Four motor drives and a power board on a walking trainer's back plate need a housing that goes on after the motor cables and two leads are plugged in; x runs to the wearer's right and y up from its middle, z back from the 6.35 mm plate. Contents reach z 94; 9 mm cables leave downward at x ±30 and ±96 with axes at z 5.7, a 3 mm lead downward at x 0 and a 4 mm one upward at x −63. It holds a stop button (22.3 mm hole, 47 mm deep behind the panel) on the left at z 69 and a grommet for a 16 mm hole in a 2.5 mm panel at the back, x 0, y −35; 3.5 × 16 mm tapping screws come through the plate at x ±132, y ±46. Neighbours leave y −63 to 74; the plate ends at x ±157, but the button's head, which stands out 39 mm, has room as far as a frame tube at x −222. Ten a year.

At ten a year, a deep box with bosses and odd notches is best printed. PA12 powder needs no support and stands up to knocks; the box is painted grey.

It measures 280 × 108 × 106 mm with 2.6 mm walls, which suits the grommet's groove. The inside is 103.4 mm deep, 9 mm more than the contents need.

Because these cables and leads are already plugged in, their openings are notches from the open rim, not holes. The four at the bottom are 9.6 mm wide with a round end centred on the 9 mm cable, and the two for leads are 5 mm wide.

Each corner has a boss 12 × 12 × 18 mm with a 2.8 mm hole. The screws come from the plate's front and bite about 9.6 mm, so the box shows no screw heads. The stop button's hole lies in the left wall, and its body ends 93 mm from the middle.

CAD program (FreeCAD, mm):

```python
"""Back box."""

import FreeCAD as App
import Part
from FreeCAD import Vector

SIDES = (-1, 1)
PX = Vector(1, 0, 0)
PY = Vector(0, 1, 0)
PZ = Vector(0, 0, 1)
NZ = Vector(0, 0, -1)

STOP_HOLE = 22.3
COVER_T = 2.6
GROMMET_HOLE = 16
BOX_W = 280
BOX_H = 108
BOX_DEEP = 106
BOX_T = COVER_T
BOX_SCREWS = [(a * (BOX_W / 2 - 8), b * (BOX_H / 2 - 8)) for a in SIDES for b in SIDES]
DRIVE_AT = [Vector(x, 22, 0) for x in (96, -96, 30, -30)]
MOTOR_CABLE = 9
P_CLIP_T = 1.2
P_CLIP_EYE = MOTOR_CABLE / 2 + P_CLIP_T
PILLAR_H = 35
POWER_AT = Vector(0, -15, PILLAR_H)
POWER_INLET = (0, -20)
LEAD_NOTCH = 5
LEAD_NOTCHES = [(0, -BOX_H / 2), (-63, BOX_H / 2)]


def rounded_block(width, height, deep, radius):
    """A block centred on the z axis, standing on z = 0, with rounded upright edges."""
    block = Part.makeBox(width, height, deep, Vector(-width / 2, -height / 2, 0))
    upright = [e for e in block.Edges if abs(e.CenterOfMass.z - deep / 2) < 0.01]
    return block.makeFillet(radius, upright)


def notch(x, y, r, height):
    """A round-topped slot through the wall at y, open at the bottom."""
    y0 = y - 2 * BOX_T
    a, b = Vector(x - r, y0, -2 * r), Vector(x - r, y0, height)
    c, d = Vector(x + r, y0, height), Vector(x + r, y0, -2 * r)
    wire = Part.Wire([
        Part.makeLine(a, b),
        Part.Arc(b, Vector(x, y0, height + r), c).toShape(),
        Part.makeLine(c, d),
        Part.makeLine(d, a),
    ])
    return Part.Face(wire).extrude(PY * (4 * BOX_T))


BOX_STOP = Vector(-BOX_W / 2, 0, BOX_DEEP * 0.65)
BOX_INLET = POWER_AT + Vector(*POWER_INLET, BOX_DEEP - PILLAR_H)

box = rounded_block(BOX_W, BOX_H, BOX_DEEP, 5)
box = box.makeFillet(3, [e for e in box.Edges if e.CenterOfMass.z > BOX_DEEP - 0.01])
box = box.cut(rounded_block(BOX_W - 2 * BOX_T, BOX_H - 2 * BOX_T, BOX_DEEP - BOX_T, 2.5))
box = box.fuse([Part.makeBox(12, 12, 18, Vector(x - 6, y - 6, 0)) for x, y in BOX_SCREWS]).removeSplitter()

holes = [Part.makeCylinder(2.8 / 2, 18, Vector(x, y, 0), PZ) for x, y in BOX_SCREWS]
holes.append(Part.makeCylinder(STOP_HOLE / 2, BOX_T, BOX_STOP, PX))
holes.append(Part.makeCylinder(GROMMET_HOLE / 2, BOX_T, BOX_INLET, NZ))
notches = [(p.x, -BOX_H / 2, MOTOR_CABLE / 2 + 0.3, P_CLIP_EYE) for p in DRIVE_AT] + [(x, y, LEAD_NOTCH / 2, LEAD_NOTCH / 2) for x, y in LEAD_NOTCHES]
for x, y, r, height in notches:  # the box goes on over cables that are plugged in
    holes.append(notch(x, y, r, height))

result = box.cut(holes).removeSplitter()
Part.show(result)
```
